- Keeps two water cans in place on the floor of a vending machine, while the machine is rolled about and while pumps run beside them.
- Datum: the middle of the pair, on the steel floor.
- Each can is 200 mm wide and 255 mm long. They stand one behind the other, with centres 131 mm in front of the datum and 131 mm behind it.
- The fresh can holds 8 litres, the waste can 5.
- Attendants lift the cans out through the front door, often full.
- Room: 130 mm to the left of the datum and 145 mm to the right.
- Wet, sugary surroundings.
- One per machine, 200 a year.

About 13 kg of water has to be kept from sliding, and a low edge does that. I fold a 210 × 530 mm tray from 1.5 mm DC01 steel, with a 15 mm lip on all four sides. An attendant needs to raise a can only about 14 mm to clear it.

Inside, the tray leaves 3.5 mm beside the cans and 5 mm at each end. They drop in without aiming and can't wander far.

The four lips are folded from one laser-cut blank, and the corners stay open. That saves four seams, but it means that the tray locates the cans and doesn't hold a spill. It is welded flat to the floor and powder-coated with it, so no screws stand up under the cans. But powder doesn't reach between tray and floor, and a spill that leaves by the corners creeps in there and rusts the bare steel. So I close that joint after coating, while the cabinet is still empty: a 4 mm bead of silicone runs right round the foot of the tray, corners included. It is a neutral-cure grade, because the acid that other silicones give off attacks steel.

The model, in CadQuery:

```python
"""Tank tray."""

import cadquery as cq

SKIN = 1.5
BEND = 2  # inside radius
TRAY = (-108, 102, 60, 590)  # left, right, low, high
TRAY_LIP = 15


def folded(plane, wide, high, t, depth):
    """A sheet on z = 0 with two edges folded up, centred on the plane."""
    x, back = wide / 2, t + BEND
    return (
        cq.Workplane(plane)
        .moveTo(-x, high)
        .lineTo(-x, back)
        .tangentArcPoint((back, -back))
        .lineTo(x - back, 0)
        .tangentArcPoint((back, back))
        .lineTo(x, high)
        .lineTo(x - t, high)
        .lineTo(x - t, back)
        .tangentArcPoint((-BEND, -BEND))
        .lineTo(-x + back, t)
        .tangentArcPoint((-BEND, BEND))
        .lineTo(-x + t, high)
        .close()
        .extrude(depth / 2, both=True)
    )


def four_walls(wide, long, high, t):
    """A sheet on z = 0 with its four edges folded up."""
    back = t + BEND
    sides = folded("XZ", wide, high, t, long - 2 * back)
    ends = folded("YZ", long, high, t, wide - 2 * back - 2)
    return sides.union(ends)


# Welded to the floor and coated with it; then a 4 mm bead of sealant closes the joint all round
left, right, low, high = TRAY
result = four_walls(right - left, high - low, TRAY_LIP, SKIN)
```
